The base of an exhibition machine has a floor frame of slotted bars, 15 mm square. One cross member is needed on each side of its central lane, two a year.

- It spans 272.5 mm between the facing sides of two parallel frame bars.
- Each of those bars has a 3.4 mm hole at mid-height, opposite the member's axis, for an M3 x 25 screw put in from its far side.
- A post, 15 mm square, stands on the member with its axis 22 mm from the inner end. Its foot is level with the frame bars' tops, and has an M3 thread on its axis.
- The post brings down about 20 N.
- The frame stands 2 mm above the floor, indoors.

The load is small: 20 N at 22 mm from one end bends the bar with only about 0.4 N m. What matters is that the ends are square and the top is level with the frame. I saw the bar from the same 15 mm slotted 6063 profile, 272.5 mm long, so its height is right without machining.

The profile's 2.5 mm centre bore is already the tapping size for M3. I tap it 13 mm deep at both ends. The frame's screws pass through 15 mm of the neighbouring bar and reach 10 mm into this one.

A 3.4 mm hole goes straight through from top to bottom, 22 mm from the inner end, for the post's screw from below. Its near edge is 20.3 mm from the end, so it stays clear of the thread. A jig on the drill sets the one hole, and nothing else is cut.

CAD program (OpenSCAD, mm):

```openscad
// Floor half bar, drawn on end: z runs along it from its inner end, and y points up in the frame.

$fn = 96;

M3 = 3;
CLEAR_M3 = 3.4;
TAP_DEPTH = 13;
BAR = 15;  // 1515 profile, for M3 slot nuts 5.5 wide
BAR_LIP = 1.2;
BAR_BORE = 2.5;
HALF = BAR / 2;
EPS = 0.01;
BAR_SLOT = [[1.75, -EPS], [1.75, BAR_LIP], [3, BAR_LIP], [3, 3.2], [1.8, 4.6]];  // half width, depth
BASE_X = 335;
SIDE_X = BASE_X - HALF;
LANE = 62;  // half its clear width
LANE_X = LANE + HALF;
GUIDE_X = 40;

length = SIDE_X - GUIDE_X - BAR;
upright = [LANE_X - GUIDE_X - HALF];
tapped = [0, 1];

// A hole that starts at the origin and goes up along z.
module bore(d, depth) {
    translate([0, 0, -EPS])
        cylinder(d = d, h = depth + EPS);
}

// The section of a square slotted profile.
module slotted(size, slot, bore_d) {
    groove = concat(
        [for (p = slot) [p[0], size / 2 - p[1]]],
        [for (i = [len(slot) - 1 : -1 : 0]) [-slot[i][0], size / 2 - slot[i][1]]]
    );
    difference() {
        offset(r = 0.6)
            square(size - 2 * 0.6, center = true);
        for (turn = [0 : 90 : 270])
            rotate(turn)
                polygon(groove);
        circle(d = bore_d);
    }
}

difference() {
    linear_extrude(height = length)
        slotted(BAR, BAR_SLOT, BAR_BORE);
    for (z = upright)
        translate([0, HALF, z])
            rotate([90, 0, 0])
                bore(CLEAR_M3, BAR);
    for (end = tapped)
        translate([0, 0, end * length])
            rotate([180 * end, 0, 0])
                bore(M3, TAP_DEPTH);
}
```
